Rotor shaft of a 2 kW servo motor, z measured rearward from the mounting face. It carries, from front to rear:

- a gearbox bore of 24 mm, 47 deep, from z -5 to -52, which takes a shaft end 50 long in front of z 0, with a key 8 x 7 x 32;
- a lip seal for 30 mm, z 0.5 to 7.5;
- a ball bearing, bore 30, z 12 to 28, held by a circlip in front;
- two rotor cores, bore 35, z 45 to 145, pressed on, with one key 10 x 8 x 80;
- a brake hub, bore 20, z 161 to 191.5, with a key 6 x 6 x 22;
- a ball bearing, bore 20, z 192 to 206, with 0.5 mm shims each side and a circlip behind;
- a sensor magnet's holder with an 8 mm shank, 10 long, in the rear end. Nothing else may pass z 213.

Torque peaks at 28.65 Nm, the brake holds 18 Nm, and speed is 3,000 rpm. Make 400 a year.

Everything has to slide on from one end or the other, so the shaft is thickest at a 40 mm collar and steps down both ways. The front bearing stops on one side of the collar, the rotor cores on the other. The brake hub stops on the step at z 161.

The stresses are low: 28.65 Nm in 24 mm gives 11 MPa of torsion, and 18 Nm in 20 mm gives 11.5, before the keyways. I still use quenched and tempered 42CrMo4, for the press fits and because it can be hardened under the running seal. At 3,000 rpm the 30 mm seat passes the seal's lip at 4.7 m/s, which calls for 55 HRC, and the tempered steel has only about 30. So the shaft must be induction hardened to 55 HRC from z 1 to 8, and then plunge ground there.

All seats are ground in one holding, because rotor and bearings must share one axis. That means between centres, which plain ends can't take. So the front end has a 60° centre hole, 3.15 mm with a 6.7 mm mouth, and the 8 mm hole in the rear end has a 60° countersink to 9.5 mm. The countersink is 1.3 mm deep and leaves 8.7 mm of the magnet holder's shank in the reamed bore. The bearing seats are 0.01 mm over size and the core seat 0.04. Behind the cores the shaft drops to 33 mm, so they are pressed only over their own length.

The three keyways lie in one line and can be milled in one set-up. The rear end, at z 210, has an 8 mm reamed hole 13 mm deep, so the shank never bottoms.

CAD program (build123d, mm):

```python
"""Motor shaft."""

from functools import cache
from math import radians, tan
from build123d import *

BALL_SEAT = 0.005
TIGHT = 0.02  # on the radius of a press fit
LEAD_IN = 0.5
DRILL_POINT = 140
SHIM = 0.5
FRONT_BEARING = (30, 62, 16)
REAR_BEARING = (20, 47, 14)
LONG_KEY = (10, 8, 80, 5, 3.3)
MOTOR_KEY = (8, 7, 32, 4, 3.3)
BRAKE_KEY = (6, 6, 22, 3.5, 2.8)
MOTOR_SHAFT_D, MOTOR_SHAFT_L = 24, 50
FRONT_T = 13
HOUSING_L = 178
SHIELD_Z = FRONT_T + HOUSING_L
STACK_Z = 45
LAMINATION_T = 0.5
LAMINATIONS = 200
STACK_L = LAMINATION_T * LAMINATIONS
CORE_BORE = 35
FRONT_BEARING_Z = 12
SHAFT_CLIP, BRAKE_CLIP = (28.6, 3.5, 1.5, 5), (19, 2.6, 1.2, 4)  # DIN 471: groove, width at the back, thickness, width at the lugs
FRONT_SHOULDER_Z = FRONT_BEARING_Z + FRONT_BEARING[2]
CLIP_PLAY = 0.1
REAR_BEARING_Z = 1  # from the housing's rear end, at SHIELD_Z, to the rear bearing, which locates the rotor
BRAKE_BORE = REAR_BEARING[0]
ARMATURE_Z = 161
REAR_JOURNAL_Z = SHIELD_Z + REAR_BEARING_Z
BRAKE_HUB_L = REAR_JOURNAL_Z - SHIM - ARMATURE_Z
BRAKE_KEY_Z, BRAKE_CLIP_Z = ARMATURE_Z + BRAKE_HUB_L / 2, REAR_JOURNAL_Z + REAR_BEARING[2] + SHIM
SHAFT_END, SHAFT_COLLAR_R, MOTOR_KEY_Z = BRAKE_CLIP_Z + 3.5, 20, -24
CARRIER_SHANK = (8, 10)
CENTRE_D, CENTRE_DEPTH, CENTRE_MOUTH, REAR_CENTRE_MOUTH = 3.15, 6, 6.7, 9.5  # all seats are ground between these centres
MOTOR_SHAFT_PROFILE = [
    (0, -MOTOR_SHAFT_L), (MOTOR_SHAFT_D / 2, -MOTOR_SHAFT_L, 1), (MOTOR_SHAFT_D / 2, 0), (FRONT_BEARING[0] / 2 + BALL_SEAT, 0, LEAD_IN),
    (FRONT_BEARING[0] / 2 + BALL_SEAT, FRONT_SHOULDER_Z), (SHAFT_COLLAR_R, FRONT_SHOULDER_Z), (SHAFT_COLLAR_R, STACK_Z), (CORE_BORE / 2 + TIGHT, STACK_Z),
    (CORE_BORE / 2 + TIGHT, STACK_Z + STACK_L), (CORE_BORE / 2 - 1, STACK_Z + STACK_L + 3), (CORE_BORE / 2 - 1, ARMATURE_Z),
    (BRAKE_BORE / 2 + BALL_SEAT, ARMATURE_Z), (BRAKE_BORE / 2 + BALL_SEAT, SHAFT_END, LEAD_IN), (0, SHAFT_END)]
SHAFT_GROOVES = [(SHAFT_CLIP[0] / 2, FRONT_BEARING_Z - SHAFT_CLIP[2] - CLIP_PLAY, SHAFT_CLIP[2] + CLIP_PLAY), (BRAKE_CLIP[0] / 2, BRAKE_CLIP_Z, BRAKE_CLIP[2] + CLIP_PLAY)]
CARRIER_HOLE_DEPTH = CARRIER_SHANK[1] + 3


def chamfered(profile):
    """The corners (r, z) of a turned profile; a third number breaks that corner by so much."""
    points = []
    for before, corner, after in zip(profile[-1:] + profile, profile, profile[1:] + profile[:1]):
        here = Vector(*corner[:2])
        if len(corner) == 2:
            points.append(corner)
        else:
            points += [tuple(here + (Vector(*other[:2]) - here).normalized() * corner[2])[:2] for other in (before, after)]
    return points


def section(profile):
    """The half section of a turned piece, to be revolved about Z."""
    with BuildSketch(Plane.XZ) as half:
        with BuildLine():
            Polyline(*chamfered(profile), close=True)
        make_face()
    return half.sketch


def band_section(inner, outer, start, width):
    return section([(inner, start), (outer, start), (outer, start + width), (inner, start + width)])


def point_length(d):
    return d / 2 / tan(radians(DRILL_POINT / 2))


@cache
def blind_hole(d, depth, drill, drill_depth):
    """A hole down from z = 0, tapped or reamed to d, with the drilled hole and its point below."""
    with BuildPart() as hole:
        revolve(section([(0, 0), (d / 2, 0), (d / 2, -depth), (drill / 2, -depth), (drill / 2, -drill_depth), (0, -drill_depth - point_length(drill))]), Axis.Z)
    return hole.part


def reamed(d, depth):
    return blind_hole(d, depth, d - 0.2, depth + 1)


def centre_cone(mouth):
    """A 60 degree cone down from z = 0, for a centre of the grinding machine."""
    height = mouth / 2 / tan(radians(30))
    return Solid.make_cone(0, mouth / 2, height, Plane.XY.offset(-height))


def key_outline(key, radius, z, side=1):
    """A keyway's outline on its floor, in a shaft along Z; it opens toward +x, or -x."""
    with BuildSketch(Plane((side * (radius - key[3]), 0, z), x_dir=(0, 0, 1), z_dir=(side, 0, 0))) as outline:
        SlotOverall(key[2], key[0])
    return outline.sketch


with BuildPart() as shaft:
    revolve(section(MOTOR_SHAFT_PROFILE), Axis.Z)
    for r, start, width in SHAFT_GROOVES:
        revolve(band_section(r, SHAFT_COLLAR_R, start, width), Axis.Z, mode=Mode.SUBTRACT)
    extrude(key_outline(MOTOR_KEY, MOTOR_SHAFT_D / 2, MOTOR_KEY_Z), 10, mode=Mode.SUBTRACT)
    extrude(key_outline(LONG_KEY, CORE_BORE / 2, STACK_Z + STACK_L / 2), 10, mode=Mode.SUBTRACT)
    extrude(key_outline(BRAKE_KEY, BRAKE_BORE / 2, BRAKE_KEY_Z), 10, mode=Mode.SUBTRACT)
    with Locations((0, 0, SHAFT_END)):
        add(reamed(CARRIER_SHANK[0], CARRIER_HOLE_DEPTH), mode=Mode.SUBTRACT)
        add(centre_cone(REAR_CENTRE_MOUTH), mode=Mode.SUBTRACT)
    with Locations(Plane((0, 0, -MOTOR_SHAFT_L), z_dir=(0, 0, -1))):
        Hole(CENTRE_D / 2, CENTRE_DEPTH)
        add(centre_cone(CENTRE_MOUTH), mode=Mode.SUBTRACT)

result = shaft.part
```
